A towed survey vehicle has a flat steel frame, 2,108 mm long and 533 wide, rounded at both ends. This piece fairs what stands on it; the inside floods. x runs from the nose, z up from the frame's middle plane.
- It rests on a rubber strip, top at z = 8.
- It clears two arches at x = 556 to 754, of 128 mm radius about a line at z = 50.
- Through it pass a 12 mm tow plate (x = 572 to 738), an upright 10 mm fin (from x = 1,805 aft), two side fins (up to z = 14, from x = 1,812 aft), a grommet for a 32 mm hole (x = 845), and sonar arrays on both sides (x = 654 to 1,268, up to z = 49).
- Eleven M6 seam screws at z = 20: three at the nose are fixed, the others move with it.
- Four fixed 12 mm sleeves, at x = 388 and 1,352; beside each, a handle on two M8 screws, which moves with the cover. A 5 mm steel plate inside hands the handle's pull, through the wall, to the washer and bolt on the sleeve.
- 2 to 50 °C, sun, knocks. No tow load.
- 12 a year.

This is a large, lightly loaded shell that gets knocked, so I choose HDPE, vacuum formed over a plug and 6 mm thick. The sheet must be a UV-stabilised grade, since plain HDPE turns brittle in the sun and would then crack when knocked. A plug is the only forming tool that twelve a year justify. The sides lean 3 degrees to release from it, and the crown's inside clears the arches by about 7 mm.

HDPE moves about 0.5 per cent against steel when it warms from 20 to 50 °C. With the nose fixed, that is 2 mm at the forward sleeves and 7 at the aft ones. Their slots are 13 mm wide, and 17 and 27 mm long. The seam holes stay round, 7 mm, since their blocks travel along.

The tow plate's slot is 186 x 20 mm. That leaves 4 mm on each side and 8 at the ends, where the cover moves under 4. The sonar openings run from x = 650 to 1,275 and up to z = 52. All openings are routed after forming, and the screw holes are drilled in a jig.

CAD program (build123d, mm):

```python
"""Upper cover."""

import math
from build123d import *

HALF_BEAM = 266.5
HUMP_R = 192
HUMP_TAPER_X, HUMP_TAPER, HUMP_KNUCKLE, HUMP_END_X = 1610, 0.26, 120, 2045
LOBE_R, LOBE_NOSE_X = 86, 180
LOBE_TAPER_X, LOBE_TAPER, LOBE_KNUCKLE, LOBE_END_X = 1560, 0.35, 230, 1990
HUMP_SQUASH, LOBE_SQUASH = {1: 1.1, -1: 1.08}, {1: 0.97, -1: 1.22}  # upper and lower cover
CHIN_DEPTH, CHIN_RAKE, CHIN_CORNER_R, CHIN_END_X, CHIN_RAMP = 214, 120, 106, 775, 2.2
VALLEY, VALLEY_FLARE, CHIN_EDGE, RAMP_BLEND = 55, 220, 50, 80  # widths of the blends; the valley widens toward the chin
BAND, DRAFT = 26, 3  # the straight band on each side of the seam
RIBS, RIB_POINTS, NOSE_FAN, TAIL_FAN, SKIRT = 90, 30, 620, 650, 30  # the lofts, which run on past the seam
WALL, PLATE_T = 6, 8
STRIP_T = 4
SKIN_GAP = 0.2  # between a formed wall and what is screwed to it
DECK = PLATE_T / 2
RIM = {1: DECK + STRIP_T, -1: DECK + SKIN_GAP}
COVER_GROWTH = 0.005
BAY_X0, BAY_X1, BAY_TOP = 652, 1270, 52
OPENING_X0, OPENING_X1 = BAY_X0 - 2, BAY_X1 + 5  # the bays' ends leave room for the covers' growth
TOW_SLOT_W, FIN_SLOT_W, FIN_SLOT_X, FIN_NOTCH_X, FIN_NOTCH_TOP, FIN_GAP = 20, 13, 1795, 1804, 15, 2
GROMMET_X = 845
GROMMET_HOLE = 32
SEAM_SCREW_Z, SEAM_CHEEK_Y, SEAM_XS, SEAM_HOLE = 20, 163, (217, 588, 1369, 1770), 7
BLOCK_W = 12
TOW_X0 = 572
TOW_X1 = 738
TOW_MID = (TOW_X0 + TOW_X1) / 2
HANDLE_XS, HANDLE_Y, HANDLE_LEAN = (388, 1352), 132, 39
HANDLE_SPAN = 136
HANDLE_BOLT = 22
COVER_SLOT_W = 13
FIN_TE_X = 2094
CLEAR = {3: 3.4, 5: 5.5, 6: 6.6, 8: 9, 10: 11, 12: 13.5}
LARGE_WASHER = {6: (6.4, 18, 1.6), 8: (8.4, 24, 2)}
SIDES = (-1, 1)
UP = (0, 0, 1)
FORE = (-1, 0, 0)


def facing(origin, way, x_dir=None):
    """A place at origin whose z points along way."""
    return Location(Plane(origin, x_dir=x_dir, z_dir=way))


def polar(radius, angle):
    return radius * math.cos(math.radians(angle)), radius * math.sin(math.radians(angle))


def half_turn(side, x):
    """Starboard pieces serve to port when turned about the upright through x."""
    return Pos(x, 0, 0) * Rot(0, 0, 90 - 90 * side)


def blend(a, b, width):
    """The nearer of two faces, with a fillet of that width between them."""
    return min(a, b) - max(width - abs(a - b), 0) ** 3 / (6 * width * width)


def rounded(a, b, width):
    """The corner where two faces meet, rounded over that width."""
    return max(a, b) + max(width - abs(a - b), 0) ** 2 / (4 * width)


def past(value, knuckle=0):
    """How far value lies beyond zero, eased over the knuckle."""
    return -blend(-value, 0, knuckle) if knuckle else max(value, 0)


def outside(point, side):
    """How far a point lies outside the upper (1) or the lower (-1) cover."""
    x, y, height = point[0], abs(point[1]), point[2] * side
    rise = past(height - BAND)
    radius = HUMP_R - HUMP_TAPER * past(x - HUMP_TAPER_X, HUMP_KNUCKLE)
    centre = math.hypot(past(HUMP_R - x) * (side > 0), past(x - HUMP_END_X), y, rise * HUMP_SQUASH[side]) - radius
    share = rise / (CHIN_DEPTH - BAND) * (side < 0)
    share = 1.6 * share * share / (share + 0.6)  # of the way down the chin, eased out of the band
    if side < 0:
        corner = HUMP_R - (HUMP_R - CHIN_CORNER_R) * share
        chin = math.hypot(past(CHIN_RAKE * share + corner - x), past(y - HUMP_R + corner)) - corner
        ramp = (x - CHIN_END_X - CHIN_RAMP * (CHIN_DEPTH - height)) / math.hypot(1, CHIN_RAMP)
        centre = rounded(chin, blend(centre, ramp, RAMP_BLEND), CHIN_EDGE)
    lobe_y = HALF_BEAM - LOBE_R - LOBE_TAPER * past(x - LOBE_TAPER_X, LOBE_KNUCKLE)
    lobe = math.hypot(past(LOBE_NOSE_X - x), past(x - LOBE_END_X), past(y - lobe_y), rise * LOBE_SQUASH[side]) - LOBE_R
    whole = blend(centre, lobe, VALLEY + VALLEY_FLARE * share) + height * math.tan(math.radians(DRAFT))
    return rounded(whole, height - CHIN_DEPTH, CHIN_EDGE) if side < 0 else whole


def skin(start, way, side=1):
    """The point where a line from inside meets the cover's outer face, and the face's normal there."""
    near, far = 0, 600
    while far - near > 0.0002:
        middle = (near + far) / 2
        point = [s + middle * w for s, w in zip(start, way)]
        near, far = (middle, far) if outside(point, side) < 0 else (near, middle)
    slope = [sum(s * outside([v + 0.01 * s * (i == k) for i, v in enumerate(point)], side) for s in SIDES) for k in range(3)]
    return Vector(point), Vector(slope).normalized()


def rib(x, side, inset):
    """One section of the loft, inset from the outer face; toward each end the ribs lean over until they lie flat."""
    lean = 90 * (past(1 - (LOBE_END_X - x) / TAIL_FAN) ** 2 - past(1 - (x - LOBE_NOSE_X) / NOSE_FAN) ** 2)
    up = Vector(math.sin(math.radians(lean)), 0, side * math.cos(math.radians(lean)))
    half = []
    for k in range(RIB_POINTS + 1):
        across, high = polar(1, 90 * k / RIB_POINTS)
        point, normal = skin((x, 0, -side * SKIRT), tuple(up * high + Vector(0, across, 0)), side)
        half.append(point - (Vector(normal.X, normal.Y, 0) if k == 0 or abs(lean) > 89 else normal) * inset)
    line = [Vector(p.X, s * p.Y, side * p.Z) for s, points in ((1, half), (-1, half[-2::-1])) for p in points]
    return Wire([Edge.make_spline(line, parameters=list(range(len(line)))), Edge.make_line(line[-1], line[0])])


def hull_loft(side, inset):
    return Solid.make_loft([rib(LOBE_NOSE_X + (LOBE_END_X - LOBE_NOSE_X) * k / RIBS, side, inset) for k in range(RIBS + 1)])


def hull(side, inset):
    """The solid body of one cover, crown up, as it lies on its plug."""
    with BuildPart() as body:
        add(hull_loft(side, inset))
        split(bisect_by=Plane.XY.offset(RIM[side]))
    return body.part


def standing(point, normal, radius, side, way):
    """A place on the cover's face for a flat piece of that radius, outside (way 1) or inside (-1) the wall."""
    level = normal.cross(Vector(UP)).normalized() * radius
    sag = max(0, *(-way * outside(tuple(point + level * k), side) for k in SIDES))
    return point + normal * way * (sag + SKIN_GAP / 2 + WALL * (way < 0))


seam_points = [skin((HUMP_R, 0, 0), FORE), *(skin((HUMP_R, s * SEAM_CHEEK_Y, 0), FORE) for s in SIDES),
               *(skin((x, 0, 0), (0, s, 0)) for x in SEAM_XS for s in SIDES)]
seam_ways = [(p, Vector(n.X, n.Y, 0).normalized()) for p, n in seam_points]
seam_blocks = [facing(standing(p, n, BLOCK_W / 2, 1, -1) - n * SKIN_GAP / 2, UP, n) for p, n in seam_ways]


def block_mouth(side):
    """The mouth of a seam block's upper or lower thread."""
    return facing((-SEAM_SCREW_Z * math.tan(math.radians(DRAFT)), 0, side * SEAM_SCREW_Z), (polar(1, DRAFT)[0], 0, side * polar(1, DRAFT)[1]))


def seam_seat(mouth, side):
    """Where the washer of a seam screw lies on the cover."""
    way = Plane(mouth).z_dir
    return facing(standing(skin(tuple(mouth.position), tuple(way), side)[0], way, LARGE_WASHER[6][1] / 2, side, 1), way)


seam_seats = {side: [seam_seat(at * block_mouth(side), side) for at in seam_blocks] for side in SIDES}


def growth(x):
    """How far the covers move each way at x."""
    return math.ceil(COVER_GROWTH * x)


HANDLE_SEAT = Pos(0, HANDLE_Y, skin((HANDLE_XS[0], HANDLE_Y, 0), UP)[0].Z + SKIN_GAP / 2) * Rot(-HANDLE_LEAN, 0, 0)
posts = [half_turn(s, x) for x in HANDLE_XS for s in SIDES]
handle_seats = [at * HANDLE_SEAT for at in posts]
handle_feet = [at * Pos(s * HANDLE_SPAN / 2, 0, 0) for at in handle_seats for s in SIDES]
handle_bolts = [at * Pos(0, HANDLE_BOLT, SKIN_GAP / 2) for at in handle_seats]

with BuildPart() as cover:
    add(hull(1, 0))
    add(hull(1, WALL), mode=Mode.SUBTRACT)
    with BuildSketch():  # ways for the tow plate, the tow lead and the upright fin
        with Locations((TOW_MID, 0)):
            SlotCenterToCenter(TOW_X1 - TOW_X0, TOW_SLOT_W)
        with Locations((GROMMET_X, 0)):
            Circle(GROMMET_HOLE / 2)
        with Locations(((FIN_SLOT_X + FIN_TE_X + FIN_GAP) / 2, 0)):
            SlotOverall(FIN_TE_X + FIN_GAP - FIN_SLOT_X, FIN_SLOT_W)
    extrude(amount=2 * HUMP_R, mode=Mode.SUBTRACT)
    with BuildSketch(Plane.XZ):  # array bays, and the notches of the side fins
        for x0, x1, top in ((OPENING_X0, OPENING_X1, BAY_TOP), (FIN_NOTCH_X, FIN_TE_X + FIN_GAP, FIN_NOTCH_TOP)):
            with Locations(((x0 + x1) / 2, 0)):
                Rectangle(x1 - x0, 2 * top)
    extrude(amount=2 * HALF_BEAM, both=True, mode=Mode.SUBTRACT)
    with Locations(*seam_seats[1]):
        Hole(SEAM_HOLE / 2, 2 * WALL)
    with Locations(*handle_feet):
        Hole(CLEAR[8] / 2, 2 * WALL)
    for at in handle_bolts:
        with BuildSketch(Plane(at)):
            SlotCenterToCenter(2 * growth(at.position.X), COVER_SLOT_W)
        extrude(amount=2 * WALL, both=True, mode=Mode.SUBTRACT)

result = cover.part
```
